Please design the driven pulley of a bead mill: 400 a year, one in each machine. A 100 W motor at 3,000 rpm has a pulley of 40 mm pitch diameter. Our shaft should turn at about 1,875 rpm, a little above the 1,800 rpm that 30 Hz needs.

The belt is a V-belt, 8 mm wide and 5 mm high, with 18 degrees on each flank. Its pitch line lies 2 mm below its outer face. The pulley hangs under a steel base plate whose underside is the datum. The belt's middle runs 15 mm below it and the shaft ends 21 mm below it. The shaft is 11 mm across, with a flat 1 mm deep along its last 20 mm.

Belt and pulley are reached from below, through an opening 82 mm wide centred on the shaft. The space is closed and dry, and warms with the motor.

The speeds ask for 40 × 3,000 / 1,875 = 64 mm of pitch diameter. With the belt standing 2 mm above its pitch line, the rim is 68 mm across, which passes the 82 mm opening with 7 mm at each side. The pulley is turned from 6061 aluminium.

The rim is 12 mm wide, leaving 2 mm beside the groove at its mouth. The groove is 7 mm deep for a 5 mm belt, so the belt wedges on its flanks and never sits on the floor.

The steady torque is small: 100 W / 196 rad/s = 0.51 N m. One M5 set screw on the shaft's flat carries it. In the rim that screw would break into the groove, so a hub 28 mm across and 8 mm long stands above the rim for it. The hub ends 1 mm below the base plate, and a key reaches the screw through the 9 mm between rim and plate. The bore is 11.02 mm, a sliding fit.

The model, in FreeCAD:

```python
"""Shaft pulley. The origin lies on its axis in the middle of the groove, 15 mm below the base plate's underside; z points up, toward the hub."""

import FreeCAD as App
import Part
from FreeCAD import Vector
from math import radians, tan

BELT_W = 8
BELT_ANGLE = 18
BELT_RISE = 2
SHAFT_PULLEY = 64
PULLEY_W, PULLEY_HUB_D, PULLEY_HUB_L, GROOVE, SLIP = 12, 28, 8, 7, 0.02
PULLEY_SCREW_Z = (PULLEY_W + PULLEY_HUB_L) / 2
PULLEY_SEAT = 11


def turned(*outline):
    """A body of revolution about z, from its (radius, z) corners."""
    points = [Vector(r, 0, z) for r, z in outline]
    face = Part.Face(Part.makePolygon(points + points[:1]))
    return face.revolve(Vector(0, 0, 0), Vector(0, 0, 1), 360)


def vee(pitch_d, depth):
    """The belt's section, or its groove, as (radius, z)."""
    rim, narrow = pitch_d / 2 + BELT_RISE, BELT_W / 2 - depth * tan(radians(BELT_ANGLE))
    return [(rim, -BELT_W / 2), (rim - depth, -narrow), (rim - depth, narrow), (rim, BELT_W / 2)]


pitch_d = SHAFT_PULLEY
bore = PULLEY_SEAT + SLIP

rim, half = pitch_d / 2 + BELT_RISE, PULLEY_W / 2
part = turned((bore / 2, -half), (rim, -half), *vee(pitch_d, GROOVE), (rim, half), (PULLEY_HUB_D / 2, half), (PULLEY_HUB_D / 2, half + PULLEY_HUB_L), (bore / 2, half + PULLEY_HUB_L))
screw = Part.makeCylinder(5 / 2, PULLEY_HUB_D, Vector(0, 0, PULLEY_SCREW_Z), Vector(1, 0, 0))

result = part.cut(screw)
Part.show(result)
```
